- Covers the electronics of a spraying drone against spray and rinsing; lifts off for service.
- Datum: aircraft centre at the arms' axis height; x right, y to the tail, z up.
- Frame plate: 284 x 329 mm, corners cut at x + y = 222, underside at z -26.5. A foam seal 5 mm thick lies under it and presses outward.
- Upper frame plate: 268 x 329 mm, corners cut alike, top at z 26.5.
- Tallest contents: controller, 46 x 72 mm at the centre, up to z 64.
- Four posts at x ±41 end at y ±163, with M3 threads at z 8 that point 3° above level. Each carries a 5 mm rubber spacer.
- Arms leave on the diagonals through rubber seals 53.6 mm wide, top at z 26.8, corners R12.3, 161 to 169 mm from the centre.
- Rotors sweep to 257 mm from the centre on the diagonals.
- Tooling must be cheap: 300 a year.

An injection mould for a cover this size would never pay at 300 a year, so I vacuum-form ABS sheet over one male tool and trim it. The wall is 1.8 mm, and the sides lean in by 3° so that the cover releases.

At the rim it measures 308 x 342 mm, which clears the frame plate all round. The upper plate comes closest: 1.6 mm from the wall at nose and tail. The rim lies at z -32, just below the foam, so the foam seals against the inside of the wall. The crown reaches z 103, well above the controller. The main edges are rounded to 5 mm, since sheet thins most at sharp corners.

Four notches, 53 mm wide, are slightly narrower than the arm seals and squeeze them. Four 3.4 mm holes in nose and tail take the screws, square to the sloping wall. Ridges, facets and shallow hollows shape the top and sides. The facet over each front arm has flanks of only 10°: at 25° one of them would come out again by about 1 mm as it rises, and catch on the tool. At 10° that flank leans in by 2°, so it releases.

The model, in CadQuery:

```python
"""Canopy. Heights are from the ground: the brief's datum, the arms' axis, is at z = 452."""

import math
import cadquery as cq

CLEAR = {3: 3.4, 4: 4.5}  # clearance holes by screw size


def sin(degrees):
    return math.sin(math.radians(degrees))


def cos(degrees):
    return math.cos(math.radians(degrees))


def tan(degrees):
    return math.tan(math.radians(degrees))


def corners(x, y):
    return [(x, y), (-x, y), (-x, -y), (x, -y)]


def mirrored(half):
    """A closed outline from its right half."""
    return [*half, *((-x, *rest) for x, *rest in reversed(half) if x)]


def octagon_corners(half_x, half_y, corner):
    """Corner faces on x + y = corner."""
    return mirrored([(corner - half_y, -half_y), (half_x, half_x - corner), (half_x, corner - half_x), (corner - half_y, half_y)])


def inset(points, by):
    """An anticlockwise polygon with each side moved inward."""
    moved = []
    for before, here, after in zip(points[-1:] + points[:-1], points, points[1:] + points[:1]):
        a = (cq.Vector(here) - cq.Vector(before)).normalized()
        b = (cq.Vector(after) - cq.Vector(here)).normalized()
        step = cq.Vector(-a.y - b.y, a.x + b.x) * (by / (1 + a.dot(b)))
        moved.append((here[0] + step.x, here[1] + step.y))
    return moved


def polygon_wire(points, z):
    return cq.Wire.makePolygon([cq.Vector(x, y, z) for x, y in points], close=True)


def drafted(points, z0, z1, draft, by=0):
    """A prism over a polygon whose sides lean in from z0, moved in by a wall's thickness."""
    foot = by / cos(draft)
    ends = [polygon_wire(inset(points, foot + (z - z0) * tan(draft)), z) for z in (z0, z1)]
    return cq.Solid.makeLoft(ends, True)


ARM_Z = 452
ARM_ANGLES = (45, 135, 225, 315)
CANOPY_WALL, CANOPY_DRAFT, CANOPY_EDGE = 1.8, 3, 5
RIM_Z, CROWN_Z = 420, 555
CANOPY_FRONT, CANOPY_SIDE, CANOPY_CORNER = 171, 154, 235
CANOPY_PLAN = octagon_corners(CANOPY_SIDE, CANOPY_FRONT, CANOPY_CORNER)
CROWN_Y, CROWN_R = -25, 450  # the top is an arc from nose to tail
CREASE_X, CROWN_DROP, SHOULDER_SLOPE = 92, 4, 44
RIDGE_PLAN = [(90, -5), (93, 135), (66, 162), (55, 162), (60, 62)]
RIDGE_Y, RIDGE_EDGE, RIDGE_RISE = 25, 3.5, 3.5  # degrees by which the two tail ridges leave the crown
SCALLOP_AT, SCALLOP, SCALLOP_DEPTH = (112, 531.5), [(-38, 2), (-20, -70), (26, -70), (34, 2)], 5  # in the shoulder's plane
WAIST, WAIST_DEPTH = [(-22, -30), (38, -30), (38, 90), (-22, 90)], 4  # in the side wall's plane
FACET_SLOPE = 16
BROW_Z, BROW_LEAN, BROW, BROW_FLANK = 481, 4, [(-12, -8), (22, -8), (54, 70), (32, 70)], 10  # a facet over each front arm, in its own plane; flanks over 14 degrees would catch on the tool
HOLLOW = [(55, -151), (64, -151), (65, -100), (74, -99), (75, -38), (61, -25), (61, -2), (33, 24), (33, -1), (46, -17), (46, -117), (55, -133)]
HOLLOW_DEPTH, HOLLOW_FLANK = 2, 2.4
NOTCH_W, NOTCH_R, NOTCH_FROM = 53, 12, 155  # round each arm's seal
POST_X = 41
CANOPY_SCREW_Z = 460


def crown(by):
    """All that lies under the canopy's top and shoulders, lowered by a wall's thickness."""
    top, crease, reach = CROWN_R - by, CROWN_R - CROWN_DROP - by, CANOPY_SIDE + 20
    edge = CREASE_X - by * tan(SHOULDER_SLOPE / 2)
    low = crease - (reach - edge) * tan(SHOULDER_SLOPE)
    return (
        cq.Workplane("XY", origin=(0, CROWN_Y, CROWN_Z - CROWN_R))
        .transformed(rotate=(50, 0, 0))
        .moveTo(-edge, crease)
        .threePointArc((0, top), (edge, crease))
        .lineTo(reach, low)
        .lineTo(reach, 200)
        .lineTo(-reach, 200)
        .lineTo(-reach, low)
        .close()
        .revolve(85, (0, 0, 0), (1, 0, 0))
    )


def hollow(by):
    """One of the two stepped hollows in the crown, with sloping flanks."""

    def on_crown(point, depth):
        x, y = point
        radius = CROWN_R - CROWN_DROP * (x / CREASE_X) ** 2 - depth - by
        return cq.Vector(x, y, CROWN_Z - CROWN_R + math.sqrt(radius**2 - (y - CROWN_Y) ** 2))

    def rim(plan, depth):
        sides = zip(plan, plan[1:] + plan[:1])
        return cq.Wire.assembleEdges(
            [cq.Edge.makeSpline([on_crown(p, depth) for p in (a, ((a[0] + b[0]) / 2, (a[1] + b[1]) / 2), b)]) for a, b in sides]
        )

    floor, mouth = inset(HOLLOW, HOLLOW_FLANK * 0.6 - by * 0.4), inset(HOLLOW, -HOLLOW_FLANK * 0.8 - by * 0.4)
    sections = [
        polygon_wire(floor, 515),
        rim(floor, HOLLOW_DEPTH * 1.2),
        rim(mouth, -HOLLOW_DEPTH * 0.2),
        polygon_wire(mouth, CROWN_Z + 10),
    ]
    return cq.Workplane(obj=cq.Solid.makeLoft(sections, True)).cut(crown(by + HOLLOW_DEPTH)).val()


def canopy_body(by=0, below=0):
    """The canopy as a solid: its outside, or with by = CANOPY_WALL the forming tool."""
    walls = drafted(inset(CANOPY_PLAN, -below * tan(CANOPY_DRAFT)), RIM_Z - below, CROWN_Z + 10, CANOPY_DRAFT, by)
    ridge = (
        cq.Workplane(obj=drafted(RIDGE_PLAN, 485, CROWN_Z + 10, 4, by))
        .intersect(crown(by).rotate((0, RIDGE_Y, CROWN_Z), (1, RIDGE_Y, CROWN_Z), RIDGE_RISE))
        .edges()
        .filter(lambda e: e.BoundingBox().zmax > 490)
        .fillet(RIDGE_EDGE - by)
    )
    body = (
        cq.Workplane(obj=walls)
        .intersect(crown(by))
        .edges()
        .filter(lambda e: e.BoundingBox().zmax > RIM_Z + 1)
        .fillet(CANOPY_EDGE - by)
        .union(ridge)
        .union(ridge.mirror("YZ"))
    )

    shoulder = cq.Location((SCALLOP_AT[0], 0, SCALLOP_AT[1]), (1, 0, 0), -3) * cq.Location(
        cq.Plane((0, 0, 0), (0, 1, 0), (sin(SHOULDER_SLOPE), 0, cos(SHOULDER_SLOPE)))
    )
    side = cq.Location(cq.Plane((CANOPY_SIDE, 0, RIM_Z), (0, 1, 0), (cos(CANOPY_DRAFT), 0, sin(CANOPY_DRAFT))))
    dents = [
        drafted(inset(plan, -by * tan(FACET_SLOPE / 2)), -depth - by, 3, FACET_SLOPE - 90).moved(place)
        for place, plan, depth in ((shoulder, SCALLOP, SCALLOP_DEPTH), (side, WAIST, WAIST_DEPTH))
    ]
    reach, lean = CANOPY_CORNER * cos(45) - (BROW_Z - RIM_Z) * tan(CANOPY_DRAFT), CANOPY_DRAFT + BROW_LEAN
    corner = cq.Location((0, 0, 0), (0, 0, 1), ARM_ANGLES[2]) * cq.Location(
        cq.Plane((reach, 0, BROW_Z), (0, 1, 0), (cos(lean), 0, sin(lean)))
    )
    brow = drafted(inset(BROW, -by * tan(BROW_FLANK / 2)), -by, 12, BROW_FLANK - 90).moved(corner)
    for dent in (*dents, brow, hollow(by)):
        body = body.cut(dent).cut(dent.mirror("YZ"))
    return body


def canopy_screw_seats():
    """Where the four screws bear on the nose and tail, and the way that the wall faces there."""
    y = CANOPY_FRONT - (CANOPY_SCREW_Z - RIM_Z) * tan(CANOPY_DRAFT)
    return [
        (cq.Vector(x, end * y, CANOPY_SCREW_Z), cq.Vector(0, end * cos(CANOPY_DRAFT), sin(CANOPY_DRAFT)))
        for x, end in corners(POST_X, 1)
    ]


canopy = canopy_body().cut(canopy_body(CANOPY_WALL, 10))

notch = (
    cq.Workplane("YZ", origin=(NOTCH_FROM, 0, ARM_Z - NOTCH_W / 2))
    .rect(NOTCH_W, 2 * NOTCH_W)
    .extrude(20)
    .edges("|X")
    .fillet(NOTCH_R)
)
for angle in ARM_ANGLES:
    canopy = canopy.cut(notch.rotate((0, 0, 0), (0, 0, 1), angle))

for seat, way in canopy_screw_seats():
    canopy = canopy.cut(cq.Solid.makeCylinder(CLEAR[3] / 2, CANOPY_WALL + 2, seat + way, way * -1))

result = canopy
```
